Carrier for the optical parts on top of a toy quadcopter. Datum: centre axis, heights from the floor.

- Holds three 3 mm LED-type parts that look up: a coloured lamp, an infrared emitter and a sensor. The sensor must not see light reflected inside the dome.
- Holds two infrared receivers (body 5 x 6.95 x 2.8 mm, lens 4 mm across) that together watch all four sides over a cage 53.5 high.
- All five go in from below, with nine wires leading down.
- Body: ledge at 33.75, opening 28.4 across, recess 32.2 across up to 34.5, keyway 3.2 wide at +x. Two notches 3.4 across go through the ledge, centred on the board's screws. Four posts reach down to 29.8 and stop the board there.
- Circuit board: top at 29.8; 1.4 x 4 screws come up at (4.9, 13.5) and (-4.9, -13.5).
- Cage: hub 0.85 thick, hole of 19, top at 48; needs support from below.
- Dome: inside radius 13.35 about the axis at 48.
- Blades pass 18 mm from the axis, between 38.5 and 43.5.
- Knocks on the dome come down through this part.
- Quantity: 200,000 yearly.

This is a hollow tube, since nine wires go down through it and a knock on the dome must reach the body. Moulded polypropylene at 0.75 mm keeps it light. At 22 mm across it clears the blades by 7 mm.

A 32 mm flange lies on the body's ledge. Two bosses reach down toward the board, so the board's screws also hold the flange down. The bosses end at 29.9, 0.1 mm above the board, so that it meets the body's posts first and the screws pull the flange tight on its ledge. If they ended at 29.8, level with the posts, the screws would draw them against the board and leave no pull for the flange. At the top a shoulder carries the cage's hub, and an 18.8 mm neck centres it.

The lamps press up into ribbed seats in a deck. The middle one is the sensor. Its sleeve rises to 61 mm, 0.1 mm under the dome, and shuts out reflections.

The receivers stand back to back on a diagonal, so each covers two sides. Their lens centres are at 56.6 mm, and the whole lens sees over the cage. They rise through windows in the deck into cradles whose ribs are 0.2 mm tight, up to a stop over their heads. The cradles' edges lean 3 degrees where the mould halves shut.

CAD program (FreeCAD, mm):

```python
"""Tower."""

import math
import FreeCAD as App
import Part
from FreeCAD import Vector

WALL = 0.75
DRAFT = 0.7  # degrees
SHUT_OFF = 3  # degrees of lean on tall edges along which a mould's halves shut on each other
PLAY = 0.1
SCREW_D = 1.4
PILOT_D = 1.1
BOSS_D = 3
BODY_TOP = 34.5
CRUSH_RIBS, CRUSH, CRUSH_RIB_W, CRUSH_RELIEF = 6, 0.2, 0.7, 0.1  # seats grip by ribs: how many, how tight on the diameter, how wide, and the room between them
GRID_T = 0.85
HUB_HOLE_R = 9.5
HUB_Z = 48
CAP_R, CAP_LEDGE_R, TOWER_R, TOWER_FOOT_Z = 16, 14.2, 11, 36
TOWER_TOP = HUB_Z - GRID_T
CAP_KEY_W = 3
LAMP_AT, BEACON_AT, LAMP_COLLAR_H = (6.6, 75), (6.3, 225), 2  # radius, angle
SLEEVE_D, SLEEVE_TOP = 5.3, 61  # it ends 0.1 under the dome
RECEIVER_ANGLES, RECEIVER_R, RECEIVER_Z, CHEEK_Y, CHEEK_TOP = (135, 315), 5.6, 56.6, 3, 55.4
CHEEK_FRONT = RECEIVER_R + 0.6  # at the deck
CHEEK_RIB_W = 3  # it runs into the cradle's back wall
STOP_W, STOP_L = 2, 1.2  # at the root of the rib that reaches over each side receiver's head
RECEIVER_W = 5
RECEIVER_T = 2.8
RECEIVER_LENS_D = 4
RECEIVER_HEAD = 2.7
LED3 = (3, 3.8, 5.2)
LED_FLANGE_H = 1
BOARD_T = 0.8
BOARD_Z = 29
BOARD_SCREWS = ((4.9, 13.5), (-4.9, -13.5))
BOARD_TOP = BOARD_Z + BOARD_T


def polar(r, angle):
    return (r * math.cos(math.radians(angle)), r * math.sin(math.radians(angle)))


def lean(height, angle=DRAFT):
    """What a drafted wall loses over that height."""
    return height * math.tan(math.radians(angle))


def drafted_disc(d, z0, z1, x=0, y=0):
    """The disc lies at z0 and narrows by the draft toward z1, upward or downward."""
    height = abs(z1 - z0)
    return Part.makeCone(d / 2, d / 2 - lean(height), height, Vector(x, y, z0), Vector(0, 0, z1 - z0))


def drafted_patch(x0, x1, y0, y1, z0, z1, angle=DRAFT):
    """The rectangle lies at z0 and narrows by the draft toward z1, upward or downward."""
    inset = lean(abs(z1 - z0), angle)
    low, high = (0, inset) if z1 > z0 else (inset, 0)
    # a wedge narrows along y, so it is made lying down and then stood up
    wedge = Part.makeWedge(x0 + low, min(z0, z1), -y1 + low, -y1 + high, x0 + high,
                           x1 - low, max(z0, z1), -y0 - low, -y0 - high, x1 - high)
    return wedge.rotated(Vector(0, 0, 0), Vector(1, 0, 0), 90)


def slab(x0, x1, y0, y1, z0, z1):
    return Part.makeBox(x1 - x0, y1 - y0, z1 - z0, Vector(x0, y0, z0))


def polygon_face(points):
    return Part.Face(Part.makePolygon(points + points[:1]))


def across(points, width):
    """A side view (x, z), extruded to that width about y = 0."""
    return polygon_face([Vector(x, -width / 2, z) for x, z in points]).extrude(Vector(0, width, 0))


def along(points, x0, x1):
    """An end view (y, z), extruded from x0 to x1."""
    return polygon_face([Vector(x0, y, z) for y, z in points]).extrude(Vector(x1 - x0, 0, 0))


def behind_shut_off(x, z, bottom, top, width, back):
    """The room at -x of a face through x, z that leans back by the shut-off angle as it rises."""
    return across([(back, bottom), (x + lean(z - bottom, SHUT_OFF), bottom), (x - lean(top - z, SHUT_OFF), top), (back, top)], width)


def turned(points, x=0, y=0):
    """A half section (r, z), revolved about the upright at x, y."""
    section = polygon_face([Vector(r, 0, z) for r, z in points])
    return section.revolve(Vector(0, 0, 0), Vector(0, 0, 1), 360).translated(Vector(x, y, 0))


def pilot(z0, z1, x=0, y=0, d=PILOT_D):
    """Pilot hole of a tapping screw that enters at z0: a lead-in, a straight band, then draft."""
    way = math.copysign(1, z1 - z0)
    band = z0 + 2 * SCREW_D * way
    return turned([(0, z0), (SCREW_D / 2, z0), (d / 2, z0 + 0.25 * way), (d / 2, band), (d / 2 - lean(abs(z1 - band)), z1), (0, z1)], x, y)


def around(part, angles):
    return [part.rotated(Vector(0, 0, 0), Vector(0, 0, 1), a) for a in angles]


def ribbed_seat(d, z0, z1, band, x=0, y=0):
    """A drafted bore for a round part that enters at z0; ribs with a lead-in grip it, and are straight over the band at the far end."""
    way, grip, free = math.copysign(1, z1 - z0), (d - CRUSH) / 2, d / 2 + CRUSH_RELIEF
    mouth, entry = free + lean(abs(z1 - z0)), grip + lean(abs(z1 - z0) - 0.5 - band)
    rib_angles = [(k + 0.5) * 360 / CRUSH_RIBS for k in range(CRUSH_RIBS)]
    # the bore's seam lies in the first rib, so that each face between ribs stays whole
    bore = around(turned([(0, z0), (mouth, z0), (free, z1), (0, z1)]), rib_angles[:1])[0]
    rib = drafted_patch(grip - 0.4, d, -CRUSH_RIB_W / 2, CRUSH_RIB_W / 2, z1, z0)
    seat = bore.cut(around(rib, rib_angles))
    seat = seat.fuse(turned([(0, z0), (mouth - 0.05, z0), (entry, z0 + 0.5 * way), (grip, z1 - band * way), (grip, z1), (0, z1)]))
    return seat.removeSplitter().translated(Vector(x, y, 0))


def led_seat(led, z, x, y, way):
    """Seat of a leaded lamp whose flange bears at z; way is where the lamp points."""
    depth = led[2] - LED_FLANGE_H + PLAY
    return ribbed_seat(led[0], z, z + way * depth, depth - 1, x, y)


def crush_rib(x, y0, y1, z0, z1, width=CRUSH_RIB_W):
    """A rib from y0 whose edge at y1 grips what enters at z0, with a lead-in."""
    up, out = math.copysign(1, z1 - z0), math.copysign(1, y1 - y0)
    return along([(y0, z0), (y1 - 0.3 * out, z0), (y1, z0 + 0.6 * up), (y1, z1), (y0, z1)], x - width / 2, x + width / 2)


TOWER_DECK = HUB_Z - WALL  # underside of the deck that holds the lamps
RECEIVER_TOP = RECEIVER_Z + RECEIVER_HEAD
LAMP_XY, BEACON_XY = polar(*LAMP_AT), polar(*BEACON_AT)


def receiver_window(top):
    """The way by which a side receiver goes up through the deck."""
    return drafted_patch(RECEIVER_R - RECEIVER_T - 0.16, RECEIVER_R + RECEIVER_LENS_D / 2 + 0.3, -CHEEK_Y - PLAY, CHEEK_Y + PLAY, TOWER_DECK - PLAY, top)


def receiver_stop():
    """A rib on the sleeve backs a side receiver, and reaches over its head."""
    return drafted_patch(SLEEVE_D / 2 - 0.8, RECEIVER_R - RECEIVER_T + STOP_L, -STOP_W / 2, STOP_W / 2, CHEEK_TOP - 0.2, RECEIVER_TOP + WALL, SHUT_OFF)


def behind_cheek_fronts():
    return behind_shut_off(CHEEK_FRONT, HUB_Z, TOWER_DECK, CHEEK_TOP, 2 * TOWER_R, 0)


def receiver_cradle():
    """Two cheeks with a rib each grip a side receiver, hardest at the back wall, which ties them."""
    half, rib_x, grip = CHEEK_Y + WALL + 0.15, RECEIVER_R - 0.2 - CHEEK_RIB_W / 2, (RECEIVER_W - CRUSH) / 2
    cradle = drafted_patch(RECEIVER_R - RECEIVER_T - WALL - 0.2, CHEEK_FRONT + 1, -half, half, HUB_Z - 0.2, CHEEK_TOP).common(behind_cheek_fronts())
    cradle = cradle.fuse(receiver_stop())
    cradle = cradle.cut(receiver_window(RECEIVER_TOP))
    cradle = cradle.fuse([crush_rib(rib_x, s * (CHEEK_Y + 0.3), s * grip, CHEEK_TOP - 2.9, CHEEK_TOP, CHEEK_RIB_W) for s in (1, -1)])
    return cradle.removeSplitter()


def make_tower():
    base, neck, top_r = BODY_TOP - WALL, HUB_HOLE_R - PLAY, TOWER_R - lean(TOWER_TOP - TOWER_FOOT_Z) - 0.1
    tower = turned([(CAP_R, base), (CAP_R, BODY_TOP), (CAP_LEDGE_R, BODY_TOP + 0.1), (TOWER_R + 0.6, TOWER_FOOT_Z - 0.7), (TOWER_R, TOWER_FOOT_Z), (top_r, TOWER_TOP),
                    (neck, TOWER_TOP), (neck, HUB_Z - 0.3), (neck - 0.3, HUB_Z), (0, HUB_Z), (0, TOWER_DECK),
                    (neck - WALL, TOWER_DECK), (neck - WALL, TOWER_TOP - WALL), (top_r - WALL, TOWER_TOP - WALL), (TOWER_R - WALL, TOWER_FOOT_Z - 0.3),
                    (TOWER_R + 0.2, TOWER_FOOT_Z - 1.4), (CAP_LEDGE_R - 0.2, base)])
    tower = tower.fuse(slab(CAP_LEDGE_R - 0.2, CAP_R - 0.6, -CAP_KEY_W / 2, CAP_KEY_W / 2, base - WALL, base))
    # the board's two screws go into these bosses, which end short of the board, and draw the cap down on the body's ledge
    tower = tower.fuse([drafted_disc(BOSS_D + 0.1, BODY_TOP - 0.15, BOARD_TOP + PLAY, x, y) for x, y in BOARD_SCREWS])
    tower = tower.cut([pilot(BOARD_TOP + PLAY, base, x, y) for x, y in BOARD_SCREWS])
    # collars for the colour lamp and the upper emitter; the sleeve reaches the dome, so that the upper sensor sees none of its reflections
    collar_d = LED3[0] + 2 * WALL + 4 * CRUSH_RELIEF
    # each collar's seam is turned to 225 degrees, where a receiver's cheek covers the lamp's
    tower = tower.fuse([drafted_disc(collar_d, HUB_Z - 0.2, HUB_Z + LAMP_COLLAR_H, x, y).rotated(Vector(x, y, 0), Vector(0, 0, 1), 225)
                        for x, y in (LAMP_XY, BEACON_XY)])
    tower = tower.fuse(drafted_disc(SLEEVE_D, HUB_Z - 0.2, SLEEVE_TOP))
    tower = tower.cut(around(receiver_window(HUB_Z + PLAY), RECEIVER_ANGLES))
    tower = tower.fuse(around(receiver_cradle(), RECEIVER_ANGLES)).removeSplitter()
    tower = tower.cut([led_seat(LED3, TOWER_DECK, x, y, 1) for x, y in ((0, 0), LAMP_XY, BEACON_XY)])
    tower = tower.cut(drafted_disc(LED3[0] + 0.5, SLEEVE_TOP, TOWER_DECK + LED3[2] - LED_FLANGE_H))
    return tower.removeSplitter()


result = make_tower()
Part.show(result)
```
